Carries the pulley that leads a knee brace's cord over the front of the knee.

- Datum: the pulley's axis.
- Pulley: 30 mm across, 9 wide. It turns on an M8 cross bolt, between metal spacers 11 mm across that reach out past the support and take the bolt's clamping force.
- Below: a flat aluminium arch 35 mm wide, its top face 29 mm under the axis, with two M4 screws from underneath, 11.5 mm either side of the middle along the axis.
- Above: a round hood, 31.2 mm across and 34.3 long inside. It must not turn; its crown has a key 4 mm wide at each side of the pulley, reaching down to 13 mm above the axis.
- Load: up to 470 N, toward the arch and within 13° of square to it.
- Indoors, 20 a year; the user should be able to reprint it.

Since the load always points nearly straight down at the arch, a filament print works if it stands upright: the pull presses its layers together. PLA is stiff and any lab can print it.

Two cheeks, each 11 mm thick, stand 12 mm apart, which leaves 1.5 mm beside the pulley. The slot's floor is 23 mm below the axis, so the 15 mm pulley clears it by 8. The spacers bear in 11.3 mm holes: 470 / (2 x 11 x 11) = 1.9 MPa, low enough for plastic under a repeated load. They carry the bolt's preload, so the cheeks are never squeezed together.

The M4 inserts sit under the cheeks, not under the thin 6 mm floor, and so have 8.5 mm of depth. The top is rounded to fit inside the hood, with a 4.3 mm groove across it for the key. The lower corners are chamfered 3 mm.

The part in CadQuery (millimetres):

```python
"""Guide fork."""

import cadquery as cq

LEAD_IN = 0.3
GUIDE_RISE = 29
FORK_W = 29
FORK_Y = 17
FORK_GAP = 6
FORK_BASE = 6
FORK_CHAMFER = 3
FORK_LEDGE = 6  # the chamfers end so far below the axle
FORK_SCREW_Y = 11.5
HOOD_KEY = (4, 1.5)  # keeps the hood from turning
SPACER_D = 11
SLIP = 0.3

UPRIGHT = (True, True, False)

w = FORK_W / 2

# The rounded head, on a foot with chamfered corners
head = (
    cq.Workplane("XY", origin=(0, 0, -FORK_LEDGE))
    .box(FORK_W, 2 * FORK_Y, FORK_LEDGE + w, centered=UPRIGHT)
    .edges("|Y and >Z")
    .fillet(w - 0.5)
)
fork = (
    cq.Workplane("XY", origin=(0, 0, -GUIDE_RISE))
    .box(FORK_W, 2 * FORK_Y, GUIDE_RISE - FORK_LEDGE, centered=UPRIGHT)
    .edges("|Z")
    .chamfer(FORK_CHAMFER)
    .union(head)
)

# The groove for the hood's key, and the gap between the arms
key = cq.Workplane("XY", origin=(0, 0, w - HOOD_KEY[1] - SLIP)).box(
    HOOD_KEY[0] + SLIP, 2 * FORK_Y, HOOD_KEY[1] + SLIP, centered=UPRIGHT
)
gap = cq.Workplane("XY", origin=(0, 0, FORK_BASE - GUIDE_RISE)).box(
    FORK_W, 2 * FORK_GAP, GUIDE_RISE - FORK_BASE + w, centered=UPRIGHT
)
fork = fork.cut(key).cut(gap)

# The axle's spacer holes, with a lead-in on the outside
axle = cq.Workplane("XZ").circle((SPACER_D + SLIP) / 2).extrude(FORK_Y, both=True)
fork = (
    fork.cut(axle)
    .faces("<Y or >Y")
    .edges("%CIRCLE")
    .edges(cq.selectors.RadiusNthSelector(0))
    .chamfer(LEAD_IN)
)

# The insert holes in the underside, with a lead-in
fork = (
    fork.faces("<Z")
    .workplane(origin=(0, 0, -GUIDE_RISE))
    .pushPoints([(0, -FORK_SCREW_Y), (0, FORK_SCREW_Y)])
    .hole(5, 8.5)
    .faces("<Z")
    .edges("%CIRCLE")
    .chamfer(LEAD_IN)
)

result = fork
```
